A two-part metal case must not leak radiation at 25 GHz along its side seams. Please design the seal for one side; the same piece, turned over, serves the other, so we need 400,000 a year.

It lies in a channel 0.7 mm wide at the top, with 1.5° of draft, and 1.04 mm deep. The channel's centreline runs through these points (x, y in mm from the nose face and the case's centreline): (16.25, 2.6), (16.25, 5.65), (26.6, 5.65), (27.6, 6.65), (41.6, 6.65), (43.1, 8.15), (63.2, 8.15), with corners of 0.95 mm radius. A ridge on the other half enters the channel by 0.4 mm when the case is closed.

The seal must touch both halves all along. Both seals together may push the halves apart with 40 N at most. Case temperature is 0 to 70 °C.

With the ridge in place, 0.64 mm of channel depth remains. A bead 0.8 mm high is squeezed by 20%, enough to keep contact along its whole run.

Rubber only changes shape, so it needs somewhere to go. At 0.5 mm wide with round ends, the bead's section is 0.35 mm² in a room of about 0.42 mm², or 82% full. A bead that filled the channel would hold the case open. I estimate 34 N for the pair, which has to be tested.

The material is silicone with a conductive filler, pressed from a weighed charge. The mould parts round the bead's middle, which keeps the flash off the top and bottom that make contact. The bead follows the channel's bends as moulded, so nobody has to coax a straight cord round corners, and it ends 0.1 mm short of the channel at each end.

The model, in CadQuery:

```python
"""Seam gasket. One side's bead before it is squeezed; z = 0 is its middle."""

import cadquery as cq

NECK_Y = 5.6
BOARD_Y = 7.1
PLAY = 0.1
CATCH_X = 2
FACE_X = CATCH_X + 8.3  # from the nose face to where the fibres' end pieces meet in the case's optical port
MT_L = 4
KEEPER_X = FACE_X + MT_L
LEDGE_Y = 4.7
NECK_ROOM = NECK_Y + PLAY
ROOM_Y = BOARD_Y + PLAY
BAY_X = KEEPER_X + 2.9
CHANNEL_W = 0.7
SEAM_LAND = 0.6
GASKET_W = 0.5
GASKET_H = 0.8
INSET = SEAM_LAND + CHANNEL_W / 2
SEAM_PATH = [(BAY_X - INSET, 2.6), (BAY_X - INSET, LEDGE_Y + INSET), (26.6, LEDGE_Y + INSET), (27.6, NECK_ROOM + INSET),
             (41.6, NECK_ROOM + INSET), (43.1, ROOM_Y + INSET), (63.2, ROOM_Y + INSET)]
width = GASKET_W
height = GASKET_H
short = PLAY

(x0, y0), *corners, (x1, y1) = SEAM_PATH
points = [cq.Vector(x, y, 0) for x, y in [(x0, y0 + short), *corners, (x1 - short, y1)]]
path = cq.Wire.makePolygon(points).fillet(INSET)

result = (
    cq.Workplane("XZ", origin=(x0, y0 + short, 0))
    .slot2D(height, width, 90)
    .sweep(cq.Workplane(obj=path))
)
```
